At 300 a year, we need the closing end of a pneumatic gripper, 94 mm in diameter, that also seats the gripper on its carrier. The carrier's flat face, 46 mm wide, is the datum and has a 20 mm bore 3 mm deep; the cylinder stands 8 mm above it with a 60 mm bore, and in that bore a piston comes down to 14 mm, with a 46 mm cup in its middle that comes down to 3 mm. On a 76 mm circle lie two M6 bolts into the carrier (75 and 255 degrees), three M5 screws that pull cylinder and cover together (105, 225 and 345 degrees) and a 6 mm dowel (275 degrees); air is at 6 bar, with coolant outside.

The cover seals, locates and stops the piston, all about one axis, so it is turned from 6061-T6 bar and then drilled on the mill.

A 94 mm disc, 8 mm thick, lies between carrier and cylinder. Below it, a 20 mm spigot 2.5 mm high centres the gripper. Above it, a 59.9 mm spigot enters the bore up to 14 mm and carries an O-ring of 2.5 mm cord. Its rim is the piston's end stop.

A 47 mm pocket goes down to 2.5 mm above the carrier, which leaves 0.5 mm under the piston's cup. The floor is thin, but it rests on the carrier.

Six bar on 60 mm pushes with 1,700 N. The three M5 threads, cut through the 8 mm disc, take 570 N each. The M6 holes are plain, so the cover stays on the cylinder when the gripper comes off its carrier. The dowel hole is reamed for a slip fit.

The model, in CadQuery:

```python
"""Gripper cover."""

import cadquery as cq

SLIP, RUN = 0.04, 0.1  # off the diameter of a pilot, and of what slides or turns
CLEAR = {3: 3.4, 4: 4.5, 5: 5.5, 6: 6.6, 8: 9, 10: 11, 12: 13.5, 16: 18}
SQUEEZED = 0.8
DOWEL, DOWEL_SLIP = 6, 0.02  # a dowel is pressed into one piece and slips into the other
GRIP_D = 94
GRIP_COVER = 8
GRIP_CIRCLE = 76
GRIP_PILOT = 20
GRIP_TURN, GRIP_DOWEL_TURN = 15, 275  # so the air ports in the cylinder's side, at 270 degrees, lie beside a bolt
PISTON_D = 60
PISTON_H = 16
STROKE = 12
CHAMBER_LOW = 14
SPRING_FITTED = 23
PISTON_CUP = 46
CUP_FLOOR = 4
PISTON_RING = (55, 2.5)


def grooved(d, low, high, nominal, cord):
    """A round boss with the groove of an O-ring that seals on the diameter `nominal`."""
    middle, width = (low + high) / 2, round(1.3 * cord, 1)
    floor = nominal - 2 * SQUEEZED * cord
    groove = (
        cq.Workplane("XY", origin=(0, 0, middle - width / 2))
        .circle(d / 2 + 1)
        .circle(floor / 2)
        .extrude(width)
    )
    return cq.Workplane("XY", origin=(0, 0, low)).circle(d / 2).extrude(high - low).cut(groove)


CHAMBER_TOP = CHAMBER_LOW + PISTON_H + STROKE
SPRING_SEAT = CHAMBER_TOP - SPRING_FITTED
CUP_LOW = SPRING_SEAT - CUP_FLOOR


def make_gripper_cover():
    # flange with its pilot, gripper bolts, tie screws and dowel
    flange = (
        cq.Workplane("XY")
        .circle(GRIP_D / 2)
        .extrude(GRIP_COVER)
        .faces("<Z")
        .workplane()
        .circle((GRIP_PILOT - SLIP) / 2)
        .extrude(2.5)
        .copyWorkplane(cq.Workplane("XY", origin=(0, 0, GRIP_COVER)))
        .polarArray(GRIP_CIRCLE / 2, 90 - GRIP_TURN, 360, 2)
        .hole(CLEAR[6])
        .polarArray(GRIP_CIRCLE / 2, -GRIP_TURN, 360, 3)
        .hole(5)
        .polarArray(GRIP_CIRCLE / 2, GRIP_DOWEL_TURN, 360, 1)
        .hole(DOWEL + DOWEL_SLIP)
    )
    # room for the piston's cup
    return (
        flange.union(grooved(PISTON_D - RUN, GRIP_COVER, CHAMBER_LOW, PISTON_D, PISTON_RING[1]))
        .copyWorkplane(cq.Workplane("XY", origin=(0, 0, CHAMBER_LOW)))
        .pushPoints([(0, 0)])
        .hole(PISTON_CUP + 1, CHAMBER_LOW - CUP_LOW + STROKE + 0.5)
    )


result = make_gripper_cover()
```
